- The face of a small talking robot's head: it frames and holds the display, and closes the shell.
- Datum: front of the face at the chin's middle; x across, y back, z up, in mm.
- Shell: 39.5 x 42 outside, rim at y 3.2. Inside it is 36.3 wide, from z 2.2 to 40.1. Each side wall has a recess at z 22, 10.6 wide and 0.5 deep, from y 5.0 to 7.2. Two notches at the chin take a pick.
- Display: 32 x 34 x 2, centred at z 21.4, on a 0.5 adhesive gasket. The picture is 27.7 square, centred at z 22.5. A cable 12 wide folds round the lower edge.
- Floor slot, 20.4 wide, open to the front. A connector fills it from y 15. The floor round the slot is sunk to z 1.8, 0.4 under the connector's flange.
- Crown channel, its floor at z 37.3, open to the front and 14 wide up to y 4.4; a flat cable comes in over the floor.
- Microphone seat at the roof, x 9.5 to 16.5, from y 4.7.
- Circuit board at y 7.4. Two screw heads, 3.8 across, stand in front of it up to y 5.7: at x -14.9, z 36.8 and at x 14.9, z 8.8.
- Falls from 750; removable for repairs. 300 a year.

This is the surface people look at, so it is printed face down on a textured bed, in 0.1 mm layers. It is ABS, like the shell, whose 1.6 mm side walls bow out 0.4 mm to let the catches pass; the lips are too short to bend that far.

The window is 28.5 mm square, 0.4 mm clear of the picture on each side. Behind a front 0.9 mm thick, a pocket holds the display with 0.2 mm of play, and a relief below it frees the folded cable.

Lips 1 mm thick enter the shell by 4 mm and stop 0.2 mm short of the circuit board. They are left out at the microphone and across the middle. Each side lip is thickened to 1.6 mm behind a barb that reaches 0.4 mm into the wall's recess. The barb's holding face slopes 40° from the way out, so it cams free when the chin is pried and doesn't have to break.

A tongue fills the floor slot in front of the connector. A tab at the crown closes the channel and leaves the cable its way underneath.

The part in FreeCAD (millimetres):

```python
"""Bezel."""

import math
import FreeCAD as App
import Part
from FreeCAD import Vector

WALL = 1.6
FIT = 0.2
EDGE_R = 2.5
LEAD_IN = 0.3
REVEAL = 0.25
LIP_T = 1
HEAD_W, HEAD_H, HEAD_D, REAR_R, BEZEL_D = 39.5, 42, 35.5, 10, 3.2
CHIN_TAPER, CROWN_TAPER = 1.5, 1
WINDOW, WINDOW_R, WINDOW_Z, FACE_T = 28.5, 1.2, 22.5, 0.9
CHANNEL_W = 12
CHANNEL_Y = 4.4
CHANNEL_R = 1
ROOM_X = HEAD_W / 2 - WALL
ROOM_FLOOR = 2.2
ROOM_TOP = 40.1
BEZEL_LIP_L, SNAP_Y, SNAP_W, SNAP_BARB, SNAP_Z, SNAP_STEM_W = 4, 5.1, 10, 0.4, 22, 16
SNAP_RETURN = 40  # the barbs' holding faces, from the way the bezel comes off
CAMERA_SLOT_W = CHANNEL_W + 2 * CHANNEL_R  # for the optional camera's 24-way flat cable, whose end is 12.5 wide
DISPLAY_W = 32
DISPLAY_H = 34
DISPLAY_Z = 21.4
TAIL_W = 12
DOCK_L = 20
DOCK_W = 6
DOCK_Y = 18
DOCK_FLANGE_PLAY = 0.4  # between the connector's flange and the shell's floor under it
GATE_TOP = ROOM_FLOOR - DOCK_FLANGE_PLAY


def tan(degrees):
    return math.tan(math.radians(degrees))


def about(middle, size):
    return middle - size / 2, middle + size / 2


def block(x, y, z):
    """A box between three pairs of coordinates."""
    size = [abs(b - a) for a, b in (x, y, z)]
    return Part.makeBox(*size, Vector(min(x), min(y), min(z)))


def rounded_block(x, y, z, radius):
    """A block with its four edges along y rounded."""
    box = block(x, y, z)
    edges = [e for e in box.Edges if abs(e.Vertexes[0].Y - e.Vertexes[1].Y) > 1e-6]
    return box.makeFillet(radius, edges)


def prism(points, direction):
    return Part.Face(Part.makePolygon(points + points[:1])).extrude(direction)


def upright_edges(shape, y):
    """The straight edges parallel to z at y."""
    return [
        e for e in shape.Edges
        if len(e.Vertexes) == 2
        and all(abs(v.Y - y) < 1e-5 for v in e.Vertexes)
        and abs(e.Vertexes[0].X - e.Vertexes[1].X) < 1e-5
    ]


def head_skin():
    x = -HEAD_W / 2
    skin = prism(
        [
            Vector(x, 0, 0),
            Vector(x, HEAD_D, HEAD_D * tan(CHIN_TAPER)),
            Vector(x, HEAD_D, HEAD_H - HEAD_D * tan(CROWN_TAPER)),
            Vector(x, 0, HEAD_H),
        ],
        Vector(HEAD_W, 0, 0),
    )
    skin = skin.makeFillet(REAR_R, upright_edges(skin, HEAD_D))
    flats = sorted(skin.Faces, key=lambda f: f.CenterOfMass.z)
    return skin.makeFillet(EDGE_R, flats[0].Edges + flats[-1].Edges + upright_edges(skin, 0))


def dock_slot(play):
    """The connector's round-ended slot, as high as the gate."""
    r = DOCK_W / 2 + play
    x = DOCK_L / 2 + play - r
    front, back = DOCK_Y - r, DOCK_Y + r
    outline = [
        Part.LineSegment(Vector(-x, front, 0), Vector(x, front, 0)),
        Part.Arc(Vector(x, front, 0), Vector(x + r, DOCK_Y, 0), Vector(x, back, 0)),
        Part.LineSegment(Vector(x, back, 0), Vector(-x, back, 0)),
        Part.Arc(Vector(-x, back, 0), Vector(-x - r, DOCK_Y, 0), Vector(-x, front, 0)),
    ]
    return Part.Face(Part.Wire([c.toShape() for c in outline])).extrude(Vector(0, 0, GATE_TOP))


def make_bezel():
    lip_x, lip_end = ROOM_X - FIT, BEZEL_D + BEZEL_LIP_L
    skin = head_skin()
    bezel = skin.common(block(about(0, 2 * HEAD_W), (-1, BEZEL_D), (-1, HEAD_H + 1)))
    back = max(bezel.Faces, key=lambda f: f.CenterOfMass.y)
    bezel = bezel.makeChamfer(REVEAL, back.Edges)

    # A tab is the channel's front wall; a camera's cable passes under it
    tab = block(about(0, CAMERA_SLOT_W - FIT), (BEZEL_D, CHANNEL_Y), (DISPLAY_Z + DISPLAY_H / 2 + FIT, HEAD_H))
    tab = tab.common(skin)

    # A tongue closes the gate in the shell's floor in front of the connector
    tongue = block(about(0, DOCK_L), (BEZEL_D, DOCK_Y - DOCK_W / 4), (0, GATE_TOP))
    tongue = tongue.cut(dock_slot(FIT)).common(skin)

    # lips
    lips = rounded_block(about(0, 2 * lip_x), (BEZEL_D, lip_end), (ROOM_FLOOR + FIT, ROOM_TOP - FIT), EDGE_R - WALL)
    through = (0, HEAD_D)
    lips = lips.cut(block(about(0, 2 * (lip_x - LIP_T)), through, (ROOM_FLOOR + FIT + LIP_T, ROOM_TOP - FIT - LIP_T)))
    lips = lips.cut(block(about(0, DOCK_L + 4 * FIT), through, (0, HEAD_H)))
    lips = lips.cut(block((0, lip_x - LIP_T), through, (HEAD_H / 2, HEAD_H)))

    # a stout stem behind each barb
    stems = [
        block((side * (lip_x - WALL), side * lip_x), (BEZEL_D, lip_end), about(SNAP_Z, SNAP_STEM_W))
        for side in (1, -1)
    ]

    # barbs, which cam out when the chin is pried
    tip_x, tip_y = ROOM_X + SNAP_BARB, SNAP_Y + SNAP_BARB / tan(SNAP_RETURN)
    z = SNAP_Z - SNAP_W / 2
    barb = prism(
        [
            Vector(lip_x, SNAP_Y - FIT / tan(SNAP_RETURN), z),
            Vector(tip_x, tip_y, z),
            Vector(tip_x, tip_y + LEAD_IN, z),
            Vector(lip_x, lip_end, z),
        ],
        Vector(0, 0, SNAP_W),
    )
    barbs = [barb, barb.mirror(Vector(0, 0, 0), Vector(1, 0, 0))]

    bezel = bezel.multiFuse([tab, tongue, lips] + stems + barbs).removeSplitter()

    bezel = bezel.cut(block(about(0, DISPLAY_W + 2 * FIT), (FACE_T, BEZEL_D), about(DISPLAY_Z, DISPLAY_H + 2 * FIT)))
    bezel = bezel.cut(block(about(0, TAIL_W + 2 * LIP_T), (FACE_T, BEZEL_D), (DISPLAY_Z - DISPLAY_H / 2 - LIP_T, DISPLAY_Z)))
    bezel = bezel.cut(rounded_block(about(0, WINDOW), (0, FACE_T), about(WINDOW_Z, WINDOW), WINDOW_R))
    bezel = bezel.removeSplitter()

    front = min(bezel.Faces, key=lambda f: f.CenterOfMass.y)
    window = [w for w in front.Wires if not w.isSame(front.OuterWire)][0]
    return bezel.makeChamfer(REVEAL, window.Edges)


result = make_bezel()
Part.show(result)
```
